- Six of these hold a thin ASA canopy down on the floor plate of a spraying aircraft; 900 a year.
- Datum: the top of the floor plate, z = 0. The lug stands on it and so sets the canopy's height.
- An M3 x 12 screw comes up through the 1.5 mm plate, 5 mm inboard of the line where the canopy's inner face would meet the plate.
- That face leans inward by 3 degrees as it rises. It is plain from z = 14.4 mm upward; below that it steps outward.
- A vertical metal wall stands 13.8 mm inboard of the same line. There are 65 mm of free height.
- The canopy's foam seal pushes up with about 60 N per lug.
- Rain, sun and spray chemicals.

ASA is the canopy's own plastic, so solvent cement joins the two. The shape is a plain block with leaning sides, which a saw set to 3 degrees cuts from bar without a mould.

The block is 10 mm thick, 20 mm wide and 30 mm high. It meets the plain part of the canopy over the top 15.6 mm, about 310 mm². At 60 N the cement sees 0.2 MPa. At its top the lug still clears the metal wall by 2.2 mm.

The screw passes the plate and enters 10.5 mm. The M3 thread is 12 mm deep in a 14 mm hole, so the screw pulls the lug onto the plate before it can bottom. The hole stands upright in the leaning block, square to the plate.

The model, in build123d:

```python
"""Canopy lug."""

import math
from functools import cache
from build123d import *

CANOPY_DRAFT = 3
LUG_W, LUG_T, LUG_H, LUG_THREAD = 20, 10, 30, 12


def lean(height, draft):
    return height * math.tan(math.radians(draft))


UP = (Align.CENTER, Align.CENTER, Align.MIN)


@cache
def make_canopy_lug():
    """Cemented inside the canopy; a screw from under the floor plate draws it down."""
    shift = lean(LUG_H, CANOPY_DRAFT)
    with BuildPart() as lug:
        with BuildSketch(Plane.XZ):
            Polygon((-LUG_T / 2, 0), (LUG_T / 2, 0), (LUG_T / 2 - shift, LUG_H), (-LUG_T / 2 - shift, LUG_H), align=None)
        extrude(amount=LUG_W / 2, both=True)
        Cylinder(1.5, LUG_THREAD, align=UP, mode=Mode.SUBTRACT)
        Cylinder(1.25, LUG_THREAD + 2, align=UP, mode=Mode.SUBTRACT)
    return lug.part


result = make_canopy_lug()
```
